- Needed: 300,000 a year, one for each spinner lure.
- It carries the lure's blade round a straight 0.7 mm wire shaft, and lets the blade fold back and swing out as it goes.
- Along the shaft it has 6.1 mm between two stops. In front is a coil 2.1 mm across. Behind is a 4 mm ball with a 1.1 mm hole, against which it rubs while spinning. It must keep at least 0.5 mm of end play.
- The blade is 0.4 mm sheet with a round 2.4 mm hole, whose edge lies 1.1 mm from the blade's front end. The blade is already pierced when the two are joined, and must pivot freely.
- Load: blade drag of about 0.2 N at 1 m/s. The fish's pull does not pass through it.
- It has to turn at a slow retrieve, with water as the only lubricant.

With so little load, free running decides the shape. A U of 0.8 mm brass C260 wire gives the blade a round bow to pivot on and the shaft two bearings.

Both ends are flattened to 0.32 mm by 1.57 mm and pierced while the wire is straight, and then the U is bent and tumbled. At about twice the wire's width, the flats leave 0.33 mm of metal beside each hole. They still pass through the blade's 2.4 mm hole with 0.8 mm to spare.

The holes are 0.9 mm, 0.2 mm over the shaft, so that they still run if the bend leaves them slightly out of line. Set 4.4 mm apart, they limit tilt to about 0.2 / 4.4, or 2.6 degrees. Over the flats the clevis is 4.7 mm long, which leaves nearly 1.4 mm of end play.

The bow stands 2.7 mm clear of the shaft wire, so the blade's 1.1 mm front strip swings through easily.

The part in FreeCAD (millimetres):

```python
"""Clevis."""

import math

import FreeCAD as App
import Part
from FreeCAD import Vector

WIRE_D = 0.7
CLEVIS_D, CLEVIS_SPAN, CLEVIS_LEG = 0.8, 4.4, 1.25
CLEVIS_HOLE, CLEVIS_END = WIRE_D + 0.2, 1.1
FLAT_T, FLAT_W, FLAT_BLEND = 0.4 * CLEVIS_D, 1.96 * CLEVIS_D, 1.2 * CLEVIS_D
FLAT_L = 1.8  # the flats end short of the bow

r = CLEVIS_SPAN / 2
blend = (FLAT_L + FLAT_BLEND - CLEVIS_END - CLEVIS_LEG) / r  # angle along the bow, radians


def bow_point(angle):
    return Vector(r * math.cos(angle), CLEVIS_LEG + r * math.sin(angle), 0)


flat = Part.makePolygon(
    [
        Vector(-FLAT_W / 2, -FLAT_T / 2, 0),
        Vector(FLAT_W / 2, -FLAT_T / 2, 0),
        Vector(FLAT_W / 2, FLAT_T / 2, 0),
        Vector(-FLAT_W / 2, FLAT_T / 2, 0),
    ],
    True,
)
flat.Placement = App.Placement(
    Vector(r, FLAT_L - CLEVIS_END, 0),
    App.Rotation(Vector(0, 0, 1), Vector(1, 0, 0), Vector(0, 1, 0)),
)
wire = Part.Wire(Part.makeCircle(CLEVIS_D / 2))
wire.Placement = App.Placement(
    bow_point(blend),
    App.Rotation(
        Vector(0, 0, 1),
        Vector(math.cos(blend), math.sin(blend), 0),
        Vector(-math.sin(blend), math.cos(blend), 0),
    ),
)

transition = Part.makeLoft([flat, wire], True)
leg = Part.makeBox(
    FLAT_T, FLAT_L, FLAT_W, Vector(r - FLAT_T / 2, -CLEVIS_END, -FLAT_W / 2)
)
arm = Part.Face(wire).revolve(
    Vector(0, CLEVIS_LEG, 0), Vector(0, 0, 1), 90 - math.degrees(blend)
)

half = transition.fuse(leg).fuse(arm)
clevis = half.fuse(half.mirror(Vector(0, 0, 0), Vector(1, 0, 0)))
clevis = clevis.cut(
    Part.makeCylinder(
        CLEVIS_HOLE / 2, 2 * CLEVIS_SPAN, Vector(-CLEVIS_SPAN, 0, 0), Vector(1, 0, 0)
    )
)

result = clevis
Part.show(result)
```
